This is the front plate of a robot's torso. A rear plate shares the load, 77 mm behind it from middle to middle. Bowing puts up to 110 N m on the pair: 88 to hold the deepest bow, and 22 to stop the motion. Give x from the midline (left positive) and z above the waist pitch axis, in mm.

Behind it, flush in one plane, are M4 threads:
- torso base: ±34 and ±49, z 94; between them its round boss stands 6 mm out of the plane, across x = ±22, z 85 to 103
- neck plate: ±16, z 328
- shoulder mounts: (±106, 298), (±120, 259), on pads 14 mm wide and 56 long

A voltage converter also hangs behind it, with M3 threads at (-30, 248) and (30, 288).

In front:
- a 90 x 90 mm power board on spacers, M3 at ±40, z 140 and 220
- covers, M3 at (±55, 252), (±53, 114), (±55, 308), (±77, 251), (±76, 128), (±38, 106)

Cables from the board's sides must get through to the inside near x = ±62, z 145 to 230. We build 200 robots a year.

All the neighbours meet one plane, so a flat plate does it: 5 mm 6061, laser-cut, then tapped and anodised black. It needs no milled pockets.

Ten M4 holes are countersunk, because covers and the board lie close in front. The sixteen M3 holes for board and covers are tapped straight through; 5 mm gives ten turns of thread, so no nuts are needed behind. Two plain M3 holes take the converter.

The outline widens from the base to the shoulder pads and narrows to the neck. A notch in its lower edge, 48 mm wide and 19 high, clears the torso base's boss. Two slots, 22 x 96 mm, let the cables through beside the board. A 60 x 111 mm window behind the board and two round holes save weight.

The weakest section below the shoulders crosses the four base screws, where 50 mm of width remain and the countersinks take another 20 mm². Bowing presses there with at most 110 / 0.077 = 1,430 N, or 1,430 / (50 x 5 - 20) = 6 MPa.

The part in CadQuery (millimetres):

```python
"""Front frame."""

import math
import cadquery as cq

YAW_RISE = 52  # waist pitch axis to the yaw output
SHOULDER_X, SHOULDER_Z, SHOULDER_CANT = 208, 313, 20
YOKE_REACH = 53  # shoulder pitch output to roll axis
NECK_Z, NECK_LENGTH = 438, 67
CLEARANCE = {2: 2.4, 2.5: 2.9, 3: 3.4, 4: 4.5, 5: 5.5, 6: 6.6, 8: 9}
SUNK_HEAD = 2.24  # ISO 10642, times the thread
WAIST_FLANGE_END, SHOULDER_FLANGE_END = 33, 27
MINI_LENGTH = 37
FRAME_IN, FRAME_OUT = 36, 41
BASE_Z = YAW_RISE + WAIST_FLANGE_END
BASE_THICK = 18
BASE_X = 56
SEAT_FACE = -YOKE_REACH - SHOULDER_FLANGE_END
SEAT_RING, SEAT_FOOT, SEAT_HALF = 14, 14, 28
NECK_PLATE_TOP = NECK_Z - NECK_LENGTH - MINI_LENGTH
NECK_PLATE_THICK = 12
POWER_BOARD, POWER_Z = (90, 90), 180
CONVERTER_Z = 268


def both(spots):
    return [(a * x, z) for x, z in spots for a in (-1, 1)]


def on_seat(along, up):
    cant = math.radians(SHOULDER_CANT)
    return (SHOULDER_X + along * math.cos(cant) - up * math.sin(cant),
            SHOULDER_Z + along * math.sin(cant) + up * math.cos(cant))


BASE_BOLTS = both([(x, BASE_Z + BASE_THICK / 2) for x in (34, 49)])
SEAT_BOLTS = both([on_seat(SEAT_FACE - SEAT_RING - SEAT_FOOT / 2, z) for z in (-21, 21)])
NECK_PLATE_BOLTS = both([(16, NECK_PLATE_TOP - NECK_PLATE_THICK / 2)])
PANEL_BOLTS = both([(55, 252), (53, 114)])
COLLAR_BOLTS = both([(55, 308)])
FLANK_BOLTS = both([(77, 251), (76, 128)])
BELLY_BOLTS = both([(38, BASE_Z + BASE_THICK + 3)])
POWER_BOLTS = [(a * (POWER_BOARD[0] / 2 - 5), POWER_Z + b * (POWER_BOARD[1] / 2 - 5)) for a in (-1, 1) for b in (-1, 1)]
CONVERTER_BOLTS = [(a * 30, CONVERTER_Z + a * 20) for a in (-1, 1)]

# right half of the edge: x, z, corner radius
foot = SEAT_FACE - SEAT_RING
edge = [
    (24, BASE_Z + BASE_THICK + 1, 3),
    (24, BASE_Z, 2),
    (BASE_X, BASE_Z, 3),
    (60, 104, 8),
    (83, 124, 6),
    (84, 236, 10),
    (*on_seat(foot, -SEAT_HALF), 4),
    (*on_seat(foot, SEAT_HALF), 4),
    (*on_seat(foot - 32, SEAT_HALF), 8),
    (60, 316, 6),
    (26, NECK_PLATE_TOP - 12, 4),
    (22, NECK_PLATE_TOP, 3),
]
plate = (
    cq.Workplane("XZ", origin=(0, -FRAME_IN, 0))
    .polyline([(0, edge[0][1]), *[(x, z) for x, z, r in edge], (0, edge[-1][1])])
    .close()
    .extrude(FRAME_OUT - FRAME_IN)
)
for x, z, r in edge:
    corner = cq.selectors.NearestToPointSelector((x, -(FRAME_IN + FRAME_OUT) / 2, z))
    plate = plate.edges(corner).fillet(r)
plate = plate.mirror("YZ", union=True)

# windows
window = (
    cq.Workplane("XZ", origin=(0, -FRAME_IN, 0))
    .center(0, (117 + 228) / 2)
    .rect(60, 228 - 117)
    .extrude(FRAME_OUT - FRAME_IN)
    .edges("|Y")
    .fillet(10)
)
plate = (
    plate.cut(window)
    .faces("<Y")
    .workplane(origin=(0, 0, 0))
    .pushPoints(both([(62, 188)]))
    .slot2D(96, 22, 90)
    .cutThruAll()
    .pushPoints(both([(78, 279)]))
    .hole(22)
)

# clearance holes, then threads through the plate
result = (
    plate.faces("<Y")
    .workplane(origin=(0, 0, 0))
    .pushPoints(BASE_BOLTS + NECK_PLATE_BOLTS + SEAT_BOLTS)
    .cskHole(CLEARANCE[4], SUNK_HEAD * 4, 90)
    .pushPoints(CONVERTER_BOLTS)
    .hole(CLEARANCE[3])
    .pushPoints(PANEL_BOLTS + COLLAR_BOLTS + FLANK_BOLTS + BELLY_BOLTS + POWER_BOLTS)
    .hole(3)
)
```
